We need the top rim for the front section of a roof luggage basket. Take x = 0 at its two open ends, with x negative toward the nose. The rails that continue it lie at y = ±444 and are 22 mm in diameter; each sends a 19.7 mm plug 39.5 mm into this rim. A 4.8 mm screw comes down at x = -18 on each side and threads into the plug; allow for about 0.8 mm of misalignment.

Across the front, the centre line lies at x = -426, where a wind sheet is welded on. Five posts of 12 mm tube are welded from below on each side, at x = -41, -126, -211, -296 and -381. All stand at y = ±444; the last one is notched for a rim whose centre line crosses it at y = ±442.1.

Bending reaches 15 N m. It lives outdoors, is coated inside a welded frame, and must not hold water. 20,000 a year.

The rim has to continue 22 mm rails and take a 19.7 mm plug, so I use 22 x 0.8 mm tube in S235: the 20.4 mm bore leaves 0.7 mm for coating and weld scatter. Its section modulus is 273 mm³, so 15 N m gives about 55 MPa against 235, and a thicker wall would only add weight.

One piece bent to a U saves two corner welds. The centre-line radius is 60 mm, which carries the centre line over the foremost posts at y = ±442.1, where their notches are cut. With so thin a wall it is bent over a mandrel.

The screw holes, in the top wall only, are 6.5 mm. That leaves 0.85 mm all round the screw, which finds its thread in the plug. A 4 mm hole in the underside of each leg, 90 mm from the open end and clear of the posts, lets out water and pretreatment liquid.

The model, in FreeCAD:

```python
"""Upper front rail."""

import math

import FreeCAD as App
import Part
from FreeCAD import Vector

WIDTH = 910
CORNER_R = 60
UPPER_D = 22
WALL = 0.8
UPPER_NOSE = -630
UPPER_Y = (WIDTH - UPPER_D) / 2
SCREW_X, SCREW_EDGE = 222, 18
FRONT_JOINT = SCREW_EDGE - SCREW_X
SCREW_HOLE = 6.5
DRAIN_D = 4
DRAIN_EDGE = 90
SIDES = (1, -1)

front_x = UPPER_NOSE - FRONT_JOINT

corner_x = front_x + CORNER_R
corner_y = UPPER_Y - CORNER_R
mid = CORNER_R * math.sqrt(0.5)

p1 = Vector(0, -UPPER_Y, 0)
p2 = Vector(corner_x, -UPPER_Y, 0)
p3 = Vector(front_x, -corner_y, 0)
p4 = Vector(front_x, corner_y, 0)
p5 = Vector(corner_x, UPPER_Y, 0)
p6 = Vector(0, UPPER_Y, 0)

path = Part.Wire([
    Part.LineSegment(p1, p2).toShape(),
    Part.Arc(p2, Vector(corner_x - mid, -corner_y - mid, 0), p3).toShape(),
    Part.LineSegment(p3, p4).toShape(),
    Part.Arc(p4, Vector(corner_x - mid, corner_y + mid, 0), p5).toShape(),
    Part.LineSegment(p5, p6).toShape(),
])


def sweep_circle(radius):
    profile = Part.Wire([Part.Circle(p1, Vector(1, 0, 0), radius).toShape()])
    return path.makePipeShell([profile], True, False)


rail = sweep_circle(UPPER_D / 2).cut(sweep_circle(UPPER_D / 2 - WALL))

rail_drains = [
    Part.makeCylinder(
        DRAIN_D / 2, UPPER_D, Vector(-DRAIN_EDGE, s * UPPER_Y, 0), Vector(0, 0, -1)
    )
    for s in SIDES
]

screw_holes = [
    Part.makeCylinder(SCREW_HOLE / 2, UPPER_D, Vector(-SCREW_EDGE, s * UPPER_Y, 0))
    for s in SIDES
]

result = rail.cut(rail_drains + screw_holes)
Part.show(result)
```
